We need a lid for the rear mouth of the robot's elbow housing. Technicians take it off to reach four lead couplers.

Datum is the elbow axis: x to the rear, y across, z up. The mouth is a flat rim at x = 43. Its outline is a 46 mm radius about (y 0, z 30), running down to 26 mm corners centred at (±19, −24), with the bottom at about z = −51. M3 threads: (±27, 59) and (±36, −31).

Inside, a rack reaches x = 57 across y = ±25, and plugs at x = 50 stand up to z = 52, with leads bending over above them. Outside, the fork's cheeks are 52 mm to each side, and the upper arm's web sweeps past 89 mm from the elbow axis. On the right (+y) the elbow stop's finger reaches through the cheek to y = 47, and sweeps past 42.5 to 55.5 mm from the elbow axis. The sponge seal on the rim works at 1 mm. Dust and spatter; only handling loads; 200 a year.

Three things squeeze this lid: plugs inside, and the arm's web and the stop's finger that pass outside. The top of the rim is √(44² + 76²) = 87.8 mm from the elbow axis, and the rounded outer edge reaches as far, so about 1 mm is left. The lid's right side reaches y = 46, which leaves 47 − 46 = 1 mm to the finger. Check both gaps on the first castings.

The lid reaches x = 71. To stay inside the same circle, its end is 14.5 mm smaller all round than the rim and set 8.5 mm lower, with a 9 mm edge radius. The 2.5 mm wall, which thins to 1.9 mm at the lower edge of the end, leaves 11.5 mm between rack and lid.

It is printed in PA12 powder, because 200 a year won't carry a mould. Four screws hold it. Each has a boss with a sunk seat, and a 5.5 mm foot that meets the casting and leaves the seal 1 mm.

CAD program (FreeCAD, mm):

```python
"""Elbow lid."""

import math
import FreeCAD as App
import Part
from FreeCAD import Vector

J4_OFFSET = 30
STOCK = 2
COVER_WALL = 2.5
SPONGE = 1
COVER_FOOT = 5.5
ELBOW_R = 46
ELBOW_CORNER = 26
ELBOW_FRONT = -67
ELBOW_REAR = 43
LID_DEPTH = 27
ELBOW_BELLY = [(ELBOW_FRONT - STOCK, -45), (-35, -54), (3, -57), (ELBOW_REAR + STOCK, -51)]  # (x, z)
LID_SCREWS = [(-27, 59), (27, 59), (-36, -31), (36, -31)]


def bends(corners, x, inset=0):
    """For each corner circle: where the outline meets it, the middle of its arc, and where it leaves."""
    rings, normals, found = [(u, v, r - inset) for u, v, r in corners], [], []
    for (ua, va, ra), (ub, vb, rb) in zip(rings, rings[1:] + rings[:1]):
        normals.append(math.atan2(vb - va, ub - ua) - math.acos((ra - rb) / math.hypot(ub - ua, vb - va)))
    for (u, v, r), before, after in zip(rings, normals[-1:] + normals, normals):
        turn = (after - before) % (2 * math.pi)
        found.append([Vector(x, u + r * math.cos(a), v + r * math.sin(a)) for a in (before, before + turn / 2, after)])
    return found


def outline(corners, x, inset=0):
    arcs, edges = bends(corners, x, inset), []
    for arc, following in zip(arcs, arcs[1:] + arcs[:1]):
        edges += [Part.Arc(*arc).toShape(), Part.LineSegment(arc[2], following[0]).toShape()]
    return Part.Wire(edges)


def elbow_section(belly):
    """The housing seen along the forearm, as (y, z) corners."""
    y, z = ELBOW_R - ELBOW_CORNER - 1, belly + ELBOW_CORNER
    return [(0, J4_OFFSET, ELBOW_R), (-y, z + 1, ELBOW_CORNER), (0, z, ELBOW_CORNER), (y, z + 1, ELBOW_CORNER)]


def lid_form(wall=0):
    rim, shape = ELBOW_REAR + SPONGE, elbow_section(ELBOW_BELLY[-1][1])
    start = outline(shape, rim - bool(wall), wall)
    end = outline(shape, rim + LID_DEPTH - wall - 8.5, 14.5 + wall / 2)
    lid = Part.makeLoft([start, end], True, True)
    top = max(lid.Faces, key=lambda f: f.CenterOfMass.x)
    return lid.makeFillet(9 - wall, top.Edges)


def hollow_cover(form, room, rim, seat, screws):
    """A shell with a boss and a sunk seat for each screw; rim and seat are places along x."""
    out = Vector(1, 0, 0)
    cover, holes = form.cut(room), []
    for y, z in screws:
        boss = Part.makeCylinder(4.6, 40, Vector(rim, y, z), out).common(form)
        foot = Part.makeCylinder(COVER_FOOT / 2, SPONGE + 0.5, Vector(rim - SPONGE, y, z), out)
        cover = cover.fuse(boss).removeSplitter()
        cover = cover.fuse(foot).removeSplitter()
        holes.append(Part.makeCylinder(1.7, 20, Vector(seat - 20, y, z), out))
        holes.append(Part.makeCylinder(3.1, 40, Vector(seat, y, z), out))
    return cover.cut(holes).removeSplitter()


rim = ELBOW_REAR + SPONGE
result = hollow_cover(lid_form(), lid_form(COVER_WALL), rim, rim + 2, LID_SCREWS)
Part.show(result)
```
